Inside each finger of an artificial hand run two parallel steel plates, 1.0 mm thick with inner faces 5.1 mm apart. A hub already joins them at the knuckle. Something must join them again 14 mm further out, so that they act as one frame.

Take the common axis of the plates' 3.2 mm holes as the datum, with its middle halfway between the plates. A 2 mm dowel is pushed along this axis later, through the finger's outer shell and right through your part; it must slide. A 100 N push on the fingertip puts about 110 N across the joint. The hollow round the axis has a radius of 3 mm, and nothing may stand out beyond the plates' outer faces, since the shell slides over them. Make 600 a year.

The part has to hold a distance, grip both plates and leave a way through for the dowel. A shouldered tube does all three, and 303 stainless turns well at this size.

The middle is 5 mm across and 5.1 mm long. Its shoulders, 0.9 mm wide, set the plates' spacing and keep them square. Each end is 3.22 mm across for a 0.02 mm press fit in the 3.2 mm holes. It is 1 mm long, so it finishes flush with the plate and the shell can pass. A small chamfer starts the press.

The bore is 2.1 mm, which lets the 2 mm dowel slip through even if the pressing squeezes it slightly. That leaves a wall of 0.56 mm at the ends, supported by the plate round it, so 110 N is no trouble.

The part in CadQuery (millimetres):

```python
"""Spacer."""

import cadquery as cq

PRESS = 0.02
HUB_L = 5.1
CHEEK_T = 1
SPACER_D = 5
SPACER_END_D = 3.2
SPACER_BORE = 2.1

end, tip = SPACER_END_D + PRESS, HUB_L / 2 + CHEEK_T

# with the hub, it ties the two cheeks into one frame; the shell's pin slips through it
ends = cq.Workplane("XY").cylinder(2 * tip, end / 2).faces("|Z").edges().chamfer(0.15)
spacer = (
    cq.Workplane("XY")
    .cylinder(HUB_L, SPACER_D / 2)
    .union(ends)
    .faces(">Z")
    .workplane(origin=(0, 0, 0))
    .hole(SPACER_BORE)
)

result = spacer
```
